- 900 a year: three in each robot wrist, where they pass two drives sideways at 1:1.
- Shafts lie 44 mm apart. Mating gears have module 1, 44 teeth, 20°, no profile shift.
- Two gears sit on shafts of 11.03 mm. The third goes on a 10.98 mm rod inside the closed arm, by hand, and is bonded there.
- Each shaft has a 4 x 4 x 8 mm key.
- The two drives run in neighbouring planes that start 12 mm apart along the shafts; they must not touch.
- Casting round the side gears: 49 mm bore.
- Worst torque: 22 N m, reversing, for short peaks.
- Semi-fluid grease; up to 350 rpm.

One gear can serve all three places, because the shafts make the difference between press and sliding fit. The bore is therefore a plain 11 mm with one keyway 4 mm wide.

The mating gear settles module 1 and 44 teeth. Tips measure 46 mm, which leaves 1.5 mm to the casting all round.

Width is the free choice. At 10 mm, 2 mm remains between the two planes. Peak torque gives 22/0.022 = 1,000 N at the teeth, and a flank stress of 189.8 x 2.5 x √(2 x 1,000/(10 x 44)) = about 1,010 MPa. That needs hard flanks, so the gear is case-hardened 16MnCr5.

There is no hub: both faces are flat, so it can go on either way round and sit flat against a spacer. Blanks are turned, hobbed, hardened and ground on their seats.

The part in CadQuery (millimetres):

```python
"""Wrist gear."""

import math
import cadquery as cq

BACKLASH = 0.02
KEY_DEPTH = 1.8  # DIN 6885: in the hub

module, count, width = 1, 44, 10
bore, edge, hub_key = 11, 0.3, 4
pitch = module * count / 2
tip = module * (count + 2)


def circle(radius, angle):
    """A place on a circle."""
    return radius * math.cos(math.radians(angle)), radius * math.sin(math.radians(angle))


def half_tooth(radius):
    """Half the angle that an involute tooth of 20 degrees takes at that radius."""
    angle = math.radians(20)
    there = math.acos(min(1, pitch * math.cos(angle) / radius))
    return (math.pi / 2 - BACKLASH / module) / count + math.tan(angle) - angle - math.tan(there) + there


def toothed(flank):
    """A wheel's outline from one flank, given as (radius, half angle) from root to tip."""
    outline = cq.Workplane("XY")
    for k in range(count):
        mid = 360 * k / count
        rising, falling = ([circle(r, mid + s * math.degrees(a)) for r, a in flank] for s in (-1, 1))
        outline = outline.lineTo(*rising[0]) if k else outline.moveTo(*rising[0])
        outline = (
            outline
            .threePointArc(rising[1], rising[2])
            .threePointArc(rising[3], rising[4])
            .lineTo(*falling[4])
            .threePointArc(falling[3], falling[2])
            .threePointArc(falling[1], falling[0])
        )
    return outline.close()


# one tooth stands on +x
root, top, arcs = pitch - 1.25 * module, tip / 2 + 0.05, 4
radii = [root + (top - root) * (k / arcs) ** 1.4 for k in range(arcs + 1)]
teeth = toothed([(r, half_tooth(r)) for r in radii]).extrude(width)

blank = (
    cq.Workplane("XY")
    .circle(tip / 2)
    .circle(bore / 2)
    .extrude(width)
    .edges("%CIRCLE")
    .chamfer(edge)
)

keyway = cq.Workplane("XY").box(bore / 2 + KEY_DEPTH, hub_key, width, centered=(False, True, False))

result = blank.intersect(teeth).cut(keyway)
```
